- Closes the underside of a vacuum gripper's aluminium base everywhere except at its 15 suction cups. Threaded holes up to 5 mm run through the base and would leak.
- Datum: centre of the base, which is 313 x 141 mm with 22 mm corners; ends and sides fall back 2 mm toward the corners.
- Cup stems, up to 13.5 mm across: middle row y = 0 from x = -98.9, outer rows y = ±40.25 from x = -127.1, five each at 56.5 pitch.
- Air channels 20 mm wide and 6 mm deep run along each row, and one joins them at x = 0. The row at y = 40.25 is widened to y = 59.5 from x = 40.5 to 78.5, and a slot 6 mm wide and 2 mm deep leads from it to a sensing port at (-123, 20). The vacuum is 0.7 bar.
- 18 bosses, 8 mm across and 1.2 mm high: x = -120, -50, 20, 110 at y = ±61; x = -148, -82, 20, 98, 148 at y = ±20.
- 3 mm dowels at (-151, 0) and (148, 6).
- A sponge gasket below, squeezed to 1 mm, shares the bosses' height. Its air windows, 20 mm wide, follow the rows only.
- 300 a year.

The bosses leave 1.2 mm and the sponge needs 1 mm of it, so 0.2 mm is left for this part. That points to self-adhesive PET film, cut on a steel-rule die in one stroke with all its holes. The sponge presses it against the base, so the glue only has to hold it during assembly.

The outline follows the base. Each cup gets a 17 mm hole, which clears the 13.5 mm stem by 1.75 mm all round and still stays 1.5 mm inside the channel's edges, so no land is uncovered. Between the cups of a row the film bridges the channel. The same vacuum stands on both sides there, so nothing pulls it in. Over the cross channel the sponge lies under the film, and the vacuum above does pull. With the full 0.7 bar on a 20 mm span the film bows in by some 0.9 mm of the channel's 6 mm. The stretch makes about 20 N/mm², but the bend at the channel's edges adds some 80, and PET film yields near 100. So it may keep a slight crease there. It won't tear, as PET film stretches by half or more before it breaks. At the widening only a strip 9 mm wide is loaded so, but the film spans 29.5 mm there and bows in about as far. The slot is only 6 mm wide.

Holes of 8.5 mm fit over the 8 mm bosses and locate the film while it is being stuck on. The two dowels pass through 4 mm holes with room to spare, so they don't compete with the bosses.

The model, in CadQuery:

```python
"""Masking film. Covers the channels and the through holes of the base, and is open only at the cups, the bosses and the two dowels. The glue is on its upper face, z = FILM_T; the hole at (148, 6) lets it fit only this way up."""

import math
import cadquery as cq

CUP_PITCH, ROW_PITCH, CUPS_IN_ROW = 56.5, 40.25, 5
CUPS = [((k - (CUPS_IN_ROW - 1) / 2 + (0.25 if row == 0 else -0.25)) * CUP_PITCH, row * ROW_PITCH) for row in (-1, 0, 1) for k in range(CUPS_IN_ROW)]
LENGTH = 331
WIDTH = 159
BUMPER_T = 6
BOW, END_FLAT, SIDE_FLAT = 2, 22, 70  # ends and sides fall back by BOW toward the corners
END_R, CORNER_R, SIDE_R = 600, 25, 2500
FILM_T = 0.2
FILM_HOLE = 17
BOSS_HOLE = 8.5
BASE_INSET = 3
LAND_Y, EDGE_Y = 20, 61  # the lands between and beside the channels
PLATE_SCREWS = [(x, s * EDGE_Y) for s in (-1, 1) for x in (-120, -50, 20, 110)] + [(x, s * LAND_Y) for s in (-1, 1) for x in (-148, -82, 20, 98, 148)]
PLATE_DOWELS = [(-151, 0), (148, 6)]
SEAL_DOWEL_HOLE = 4


def tangents(corners):
    """For each corner (x, y, radius) of a closed outline: where its arc begins and ends, its radius, and its turn in degrees, left positive."""
    arcs = []
    for before, (x, y, r), after in zip(corners[-1:] + corners[:-1], corners, corners[1:] + corners[:1]):
        come, go = math.atan2(y - before[1], x - before[0]), math.atan2(after[1] - y, after[0] - x)
        turn = (go - come + math.pi) % math.tau - math.pi
        run = r * math.tan(abs(turn) / 2)
        arcs.append(((x - run * math.cos(come), y - run * math.sin(come)), (x + run * math.cos(go), y + run * math.sin(go)), r, math.degrees(turn)))
    return arcs


def profile(corners):
    """A closed outline through corners (x, y, radius)."""
    arcs = tangents(corners)
    outline = cq.Workplane("XY").moveTo(*arcs[-1][1])
    for begin, end, r, turn in arcs:
        outline = outline.lineTo(*begin).radiusArc(end, -r if turn > 0 else r)
    return outline.close()


def rim(grow):
    """Corners of the bowed outline of the gripper's shell, grown by so much. Base and film lie BASE_INSET inside it."""
    a, b = LENGTH / 2 - BUMPER_T, WIDTH / 2 - BUMPER_T
    quarter = [(a, END_FLAT, END_R), (a - BOW, b - BOW, CORNER_R), (SIDE_FLAT, b, SIDE_R)]
    half = quarter + [(-x, y, r) for x, y, r in reversed(quarter)]
    corners = half + [(x, -y, r) for x, y, r in reversed(half)]
    grown = []
    for (x, y, r), (begin, _, _, turn) in zip(corners, tangents(corners)):
        outward, reach = math.atan2(y - begin[1], x - begin[0]) + math.radians(turn / 2 - 90), grow / math.cos(math.radians(turn / 2))
        grown.append((x + reach * math.cos(outward), y + reach * math.sin(outward), r + grow))
    return grown


film = (
    profile(rim(-BASE_INSET))
    .pushPoints(CUPS)
    .circle(FILM_HOLE / 2)
    .pushPoints(PLATE_SCREWS)
    .circle(BOSS_HOLE / 2)
    .pushPoints(PLATE_DOWELS)
    .circle(SEAL_DOWEL_HOLE / 2)
    .extrude(FILM_T)
)

result = film
```
